Between a hydraulic valve's body and the terminal box on top of it, hose water has to be kept out to IP65, on faces that may be oily. With the origin at the box's centre, its flat foot is 92.7 mm long and 47.7 wide in the middle, 28.7 at two waists near x ±27 and 38.7 at the ends; pads of 7.5 mm round its M4 screws, at (±9, ±16.5), hold the foot 0.8 mm above the body. Two wells in the body, centred at x ±37.5 and measuring 11 mm along x by 13 across, carry wiring up into the box and must lie inside the sealed area; one seal goes into each of 20,000 valves a year.

The gap is fixed at 0.8 mm by the pads, so the sheet's thickness alone sets the squeeze. A 1 mm sheet is pressed by 20%, however hard the screws are turned. I chose NBR because it withstands mineral oil, and a flat frame needs only a steel-rule die.

The frame follows the edge of the foot and is 3 mm wide. At the ends its inner edge lies at x 43.35 and the wells end at 43, so a web of 3.5 mm would already hang over them.

Four eyes are joined to the frame, with 8 mm holes that fit round the 7.5 mm pads. They locate the gasket while the box is set down, which a thin loose frame would not do by itself. The screw holes lie inside the seal, with at least 3 mm of rubber between each hole and the outside.

The model, in CadQuery:

```python
"""Box gasket."""

from math import radians, tan
import cadquery as cq

BOX_SCREW_X = 9
BOX_SCREW_Y = 16.5
DRAFT = 1
BOX = [(15.5, 24.5), (23.5, 15), (30.5, 15), (33, 20), (47, 20)]  # a quarter of its outline, waisted to clear the bolts
BOX_H, BOX_R = 37, 2
GASKET_T = 1
GASKET_W = 3
EYE_D = 8


def slope(degrees):
    return tan(radians(degrees))


def four(x, y):
    return [(x, y), (-x, y), (-x, -y), (x, -y)]


BOX_SCREWS = four(BOX_SCREW_X, BOX_SCREW_Y)


def outline(quarter, radius, inset):
    """A rounded outline from its first quarter."""
    half = quarter[::-1] + [(-x, y) for x, y in quarter]
    points = half + [(-x, -y) for x, y in half]
    wire = cq.Wire.makePolygon([cq.Vector(x, y, 0) for x, y in points], close=True)
    wire = wire.fillet2D(radius, wire.Vertices())
    return cq.Workplane("XY").newObject([wire]).toPending().offset2D(-inset)


inset = BOX_H * slope(DRAFT)
eyes = cq.Workplane("XY").pushPoints(BOX_SCREWS)  # eyes that locate it on the pads

result = (
    outline(BOX, BOX_R, inset)
    .extrude(GASKET_T)
    .cut(outline(BOX, BOX_R, inset + GASKET_W).extrude(GASKET_T))
    .union(eyes.circle(EYE_D / 2 + GASKET_W).extrude(GASKET_T))
    .cut(cq.Workplane("XY").pushPoints(BOX_SCREWS).circle(EYE_D / 2).extrude(GASKET_T))
)
```
